Design the flange that bolts a solid-tyred wheel to its hub on a glass lifter. The hub is a steel tube of 95 mm outside diameter. The bought wheel has a 6 mm web with a 95.5 mm bore, which goes over the hub, and five 13.5 mm holes on a 130 mm circle, and takes M12 x 20 bolts from its open side; inside the rim there is room for 210 mm. On an uneven floor one wheel may carry 15 kN, with 7.5 kN sideways at the ground, 195 mm below the axle. It runs in wet and grit. Each machine has four, so 600 a year.

A ring cut by laser from 15 mm S355 and welded round the hub is enough. The thickness comes from the bolts: 20 mm less the 6 mm web leaves 14 mm of thread, which the plate takes whole, so no nuts are needed behind it. The sideways load makes 7.5 kN x 0.195 m = 1.46 kN m. Shared round five bolts on a 65 mm radius, the worst one gets about 2 x 1,460 / (5 x 0.065) = 9 kN, and 7.5 / 5 = 1.5 kN more when the load pulls the wheel off the flange. That makes 10.5 kN, which is light for M12. The outside is 165 mm, leaving 17.5 mm from the bolt circle to the edge. The bore is 95.3 mm, a close fit for welding. The weld goes only on the face away from the wheel: the web lies flat on the other face, right up to the hub, and a bead there would hold it off. The threads are cut after welding, in a jig.

CAD program (build123d, mm):

```python
"""Hub flange."""

import math
from build123d import *

WELD_GAP = 0.3  # in a cut hole round a welded hub
WHEEL_PCD = 130
WHEEL_BOLTS = 5
HUB_D = 95
HUB_FLANGE = (165, 15)


def polar(r, angle):
    return r * math.cos(math.radians(angle)), r * math.sin(math.radians(angle))


def circle_of(count, d, start=0):
    return [polar(d / 2, start + 360 * k / count) for k in range(count)]


def holes(d, *spots):
    """Sketches round holes."""
    with Locations(*spots):
        Circle(d / 2, mode=Mode.SUBTRACT)


with BuildPart() as part:
    with BuildSketch():
        Circle(HUB_FLANGE[0] / 2)
        holes(HUB_D + WELD_GAP, (0, 0))
        holes(12, *circle_of(WHEEL_BOLTS, WHEEL_PCD))
    extrude(amount=HUB_FLANGE[1])

result = part.part
```
